A stack of disc springs in a spindle's hollow shaft must pull with 920 N, but stacks differ in height and stiffness. One part under the stack makes up the difference.
- Shaft: 10.2 mm bore with a flat shoulder at its floor. A 5.2 mm bore goes on from there.
- A 5.196 mm drawbar runs through the middle and slides 0.6 mm at each tool change.
- Springs: 10 mm outside, 5.215 mm inside, 27 mm long when free and nominally 25.5 mm when clamped. The first disc bears on the outermost 0.2 mm of its rim.
- From the shoulder to the drawbar's head there are 27 mm when clamped.
- Load: 920 N clamped, about 1,300 N released, 1.5 million times.
- Everything turns at 300,000 rpm, so the part must stay centred.
- 1,500 a year, each matched to its own stack. Stacks call for 0.4 to 3.1 mm under them.

A plain ring does this, because its thickness can be ground once the stack has been measured. The nominal is 27 − 25.5 = 1.5 mm, as drawn. Grinding only thins a ring, and a short or soft stack needs up to 3.1 mm, so blanks are turned in steps up to 3.2 mm. The next one above the need is ground down on its rear face, which keeps the front chamfer. The springs gain 920 N over 1.5 mm, so each 0.1 mm of shim changes the pull by about 60 N.

The ring is 420 stainless, turned, hardened and ground. Hardness matters because the first disc presses on a narrow line at its rim, and any dent would lower the set force.

The drawbar centres the shim. With a 5.215 mm bore it can sit only 0.01 mm off the bar's centre, while its 10 mm outside has 0.1 mm of room all round. At 0.65 g, an error of 0.1 mm would pull with 64 N at top speed; 0.01 mm pulls with about 6 N.

Only the front outer edge has a chamfer, 0.3 mm. The rear face stays flat to the full 10 mm, since the disc bears there.

The part in build123d (millimetres):

```python
"""Spring shim."""

from build123d import *

EDGE = 0.3
DISC_D = 10
DISC_BORE = 5.215
SPRING_SHIM_T = 1.5


def band(d0, d1, z, width, mode=Mode.ADD):
    with BuildSketch(Plane.XY.offset(z)) as face:
        Circle(d1 / 2)
        Circle(d0 / 2, mode=Mode.SUBTRACT)
    extrude(face.sketch, width, mode=mode)


def rim(d, *heights):
    """The round edges of that diameter about the axis, at those heights."""
    return [e for e in edges().filter_by(GeomType.CIRCLE) for z in heights
            if abs(2 * e.radius - d) < 1e-3 and (e.arc_center - Vector(0, 0, z)).length < 1e-3]


with BuildPart() as shim:
    band(DISC_BORE, DISC_D, 0, SPRING_SHIM_T)
    chamfer(rim(DISC_D, 0), EDGE)

result = shim.part
```
